This part joins a laser cutter's bridge to its left rail and ball screw. Datum: the rail blocks' top plane (z = 0), the rail's axis (x = 0, outward positive), the front block's middle (y = 0, rear positive).

- Blocks at y = 0 and 118: M5 threads, 32 across by 36 along, 6 deep.
- Nut housing, top at z = 0: M6 threads at x = 30, 80; y = 58.5, 78.5.
- Upright, standing on top with a flat foot from x = 3 to 103, y = 23 to 165: M8 screws at x = 15, 91; y = 35, 153. It needs 6 mm dowels at x = 15, 91; y = 118.
- Cover bracket on top: M6 at x = 95.5, y = -4.
- Bellows frames on both ends: M4 at x = -2, 73; z = 9.
- Room: x = -42 to 113, y = -43 to 168.
- Loads: 423 N weight, 2,000 N peak thrust.
- 120 a year.

Apart from the bellows frames, everything meets on two parallel faces, so a flat plate is enough: 138 x 209 x 18 mm, milled from 6061-T6 and anodised.

The upright's foot stands over several of the block and nut screws. Their heads are therefore sunk 7 mm, which leaves 11 mm of metal under them. The M6 heads, 6 mm high, end 1 mm below the surface.

The 18 mm thickness also gives the upright's four M8 screws two diameters of engagement in aluminium. Two pressed dowels set the upright's position, so the screws only clamp.

The thrust acts 55 mm beside the rail. At the 2,000 N peak this makes 110 N m, or about 930 N sideways on each of the two blocks, 118 mm apart.

Both ends have two M4 threads, 8.5 mm deep, at half thickness for the bellows frames.

The part in FreeCAD (millimetres):

```python
"""Saddle left, mirrored from the right one. The origin is the middle of the underside, at x = 42, y = 62.5, z = 0 from the brief's datum; outward is -X here."""

import FreeCAD as App
import Part
from FreeCAD import Vector

SHEET = 1.52
THREAD_PITCH = {3: 0.5, 4: 0.7, 5: 0.8, 6: 1, 8: 1.25, 20: 2.5}
TAP_DRILL = {3: 2.5, 4: 3.3, 5: 4.2, 6: 5, 8: 6.8, 20: 17.5}
CLEARANCE = {3: 3.4, 4: 4.5, 5: 5.5, 6: 6.6, 8: 9}
COUNTERBORE = {4: 8, 5: 9.5, 6: 11}
DOWEL = 6
DOWEL_FIT = 0.02
PLATE_R = 3
Y_RANGE = (-430, 110)
BED_TOP = 435
BRACKET_HOLE = 46
RAIL_20 = {"top": 30, "holes": (36, 32)}
CAP_T = 8
LARGE = {"buffer": (34, 20), "nut_l": 37, "housing_holes": (20, 50)}
RAIL_TO_SCREW = 55
RAIL_PAD_H = 61
Y_SCREW_X, Y_SHOULDER, Y_BLOCKS = 422, 325, (100, 218)
Y_RAIL_X, Y_RAIL_Z = Y_SCREW_X - RAIL_TO_SCREW, BED_TOP + RAIL_PAD_H
SADDLE_X, SADDLE_Y, SADDLE_Z, SADDLE_T = (340, 478), (58, 267), Y_RAIL_Z + RAIL_20["top"], 18
UPRIGHT_X = 420
UPRIGHT_Z = SADDLE_Z + SADDLE_T
BEAM_Y = (140, 248)
LIP = 17
UPRIGHT_Y = (BEAM_Y[0] - LIP, BEAM_Y[1] + LIP)
SHOULDER_X = (338, 510)
Y_BELLOWS_X = (325, 480)
UP = Vector(0, 0, 1)
SIDES = (-1, 1)


def both(half, middle=0):
    return middle - half, middle + half


def mid(span):
    return (span[0] + span[1]) / 2


def seen_from(origin, points):
    return [p - origin for p in points]


def holes(points, d, depth, start=0, way=UP):
    """Cylinders that go down from the points, against way."""
    return [Part.makeCylinder(d / 2, depth, p - way * start, way * -1) for p in points]


def tapped(points, size, depth, way):
    """Blind threads; the tap drill goes three pitches further."""
    return (holes(points, size, depth, way=way)
            + holes(points, TAP_DRILL[size], depth + 3 * THREAD_PITCH[size], way=way))


def counterbored(points, size, grip, sink):
    return holes(points, CLEARANCE[size], grip) + holes(points, COUNTERBORE[size], sink, -sink)


def reamed(points, fit, depth):
    """Dowel holes, a press (-1) or a slip (1) fit."""
    return holes(points, DOWEL + fit * DOWEL_FIT, depth)


def grid(xs, ys, z=0):
    return [Vector(x, y, z) for x in xs for y in ys]


# Where the nut's flange seats on its housing
NUT_Y = Y_SHOULDER - CAP_T - LARGE["buffer"][1] - Y_RANGE[1] - LARGE["nut_l"]

UPRIGHT_BOLTS = grid(both(38, UPRIGHT_X), both(59, mid(UPRIGHT_Y)), UPRIGHT_Z)
UPRIGHT_DOWELS = grid(both(38, UPRIGHT_X), [mid(UPRIGHT_Y) + 24], UPRIGHT_Z)
BRACKET_BOLT = [Vector(SHOULDER_X[1] - SHEET - BRACKET_HOLE, 96, UPRIGHT_Z)]
PLATE_GRIP = 11  # metal under the sunk heads
SADDLE_BLOCK_BOLTS = grid(
    both(RAIL_20["holes"][1] / 2, Y_RAIL_X),
    [y for block in Y_BLOCKS for y in both(RAIL_20["holes"][0] / 2, block)],
    SADDLE_Z + PLATE_GRIP)
SADDLE_NUT_BOLTS = grid(
    both(LARGE["housing_holes"][1] / 2, Y_SCREW_X),
    both(LARGE["housing_holes"][0] / 2, NUT_Y + LARGE["nut_l"] / 2),
    SADDLE_Z + PLATE_GRIP)
SADDLE = Vector(mid(SADDLE_X), mid(SADDLE_Y), SADDLE_Z)


def make_saddle_right():
    length, width = SADDLE_X[1] - SADDLE_X[0], SADDLE_Y[1] - SADDLE_Y[0]
    saddle = Part.makeBox(length, width, SADDLE_T, Vector(-length / 2, -width / 2, 0))
    corners = [e for e in saddle.Edges if e.BoundBox.ZLength > SADDLE_T / 2]
    saddle = saddle.makeFillet(PLATE_R, corners)

    cuts = counterbored(seen_from(SADDLE, SADDLE_BLOCK_BOLTS), 5, PLATE_GRIP, SADDLE_T - PLATE_GRIP)
    cuts += counterbored(seen_from(SADDLE, SADDLE_NUT_BOLTS), 6, PLATE_GRIP, SADDLE_T - PLATE_GRIP)
    cuts += holes(seen_from(SADDLE, UPRIGHT_BOLTS), 8, SADDLE_T)
    cuts += reamed(seen_from(SADDLE, UPRIGHT_DOWELS), -1, SADDLE_T)
    cuts += holes(seen_from(SADDLE, BRACKET_BOLT), 6, SADDLE_T)
    for e, y in zip(SIDES, SADDLE_Y):
        moving_frame_bolts = grid(both(37.5, mid(Y_BELLOWS_X)), [y], SADDLE_Z + SADDLE_T / 2)
        cuts += tapped(seen_from(SADDLE, moving_frame_bolts), 4, 8.5, Vector(0, e, 0))

    return saddle.cut(cuts).removeSplitter()


piece = make_saddle_right()

result = piece.mirror(Vector(0, 0, 0), Vector(1, 0, 0))
Part.show(result)
```
